A robot arm must come to a hard stop after turning 386 degrees, more than a full circle, so a loose part has to pass the push of a moving pin on to one of two fixed pins. From the top face of the motor plate and the axis of the 19 mm shaft, the moving pin is 6 mm thick, circles at a radius of 30 mm and ends 0.5 mm up; the fixed pins, also 6 mm, stand 6 mm high at a radius of 42 mm, 79 degrees apart; the plate has a 23 mm hole round the shaft, and a 50 mm hub turns 4.5 mm above it. The drive can push with 24 N m at its peak; 20 a year are needed for cleanroom machines.

One fixed stop would end the turn before a full circle. A loose ring with a finger adds its own swing. The moving pin meets the 10 mm finger 15.5 degrees from its middle on either side, and the finger swings 28.5 degrees each way between the fixed pins: 360 - 31 + 57 = 386 degrees.

The ring is milled from 303 stainless, which needs no coating on the edges that the pins strike. It is 4 mm thick, which leaves 0.5 mm under the hub. Its 40 mm disc stays 7 mm inside the moving pin's path, and the finger reaches to 49 mm, past the fixed pins.

At 24 N m the fixed pin pushes back with 24 / 0.0412 = 582 N. The finger bends most at the moving pin: 582 x 12.3 / 67 = 107 MPa, which 303 bears.

A 22.9 mm spigot turns in the plate's hole, and the 20 mm bore stays clear of the shaft.

The part in FreeCAD (millimetres):

```python
"""Stop ring. Turns about the shaft. The stop pin carries its finger round to one of two pins, so that the turn ends after more than a full circle."""

import math

import FreeCAD as App
import Part
from FreeCAD import Vector

STOP_RING_D, STOP_RING_T, STOP_RING_SEAT, STOP_RING_BORE = 40, 4, 23, 20
FINGER_R = 49
FINGER_W = 10
FILLET_R = 4.5


def disc(d, z0, z1):
    return Part.makeCylinder(d / 2, abs(z1 - z0), Vector(0, 0, min(z0, z1)))


def mirrored(p):
    return Vector(p.x, -p.y, p.z)


ring_r = STOP_RING_D / 2
half_w = FINGER_W / 2

# Fillet between the ring and the finger, on the +y side
centre_y = half_w + FILLET_R
centre = Vector(math.sqrt((ring_r + FILLET_R) ** 2 - centre_y ** 2), centre_y, 0)
on_ring = centre * (ring_r / (ring_r + FILLET_R))
on_finger = Vector(centre.x, half_w, 0)
towards_corner = (on_ring + on_finger) * 0.5 - centre
towards_corner.normalize()
on_fillet = centre + towards_corner * FILLET_R

tip = Vector(FINGER_R - half_w, half_w, 0)

shape = Part.Wire([
    Part.Arc(on_ring, Vector(-ring_r, 0, 0), mirrored(on_ring)).toShape(),
    Part.Arc(mirrored(on_ring), mirrored(on_fillet), mirrored(on_finger)).toShape(),
    Part.LineSegment(mirrored(on_finger), mirrored(tip)).toShape(),
    Part.Arc(mirrored(tip), Vector(FINGER_R, 0, 0), tip).toShape(),
    Part.LineSegment(tip, on_finger).toShape(),
    Part.Arc(on_finger, on_fillet, on_ring).toShape(),
])

stop = Part.Face(shape).extrude(Vector(0, 0, STOP_RING_T))
stop = stop.fuse(disc(STOP_RING_SEAT - 0.1, -STOP_RING_T, 0))
stop = stop.cut(disc(STOP_RING_BORE, -STOP_RING_T, STOP_RING_T))

result = stop.removeSplitter()
Part.show(result)
```
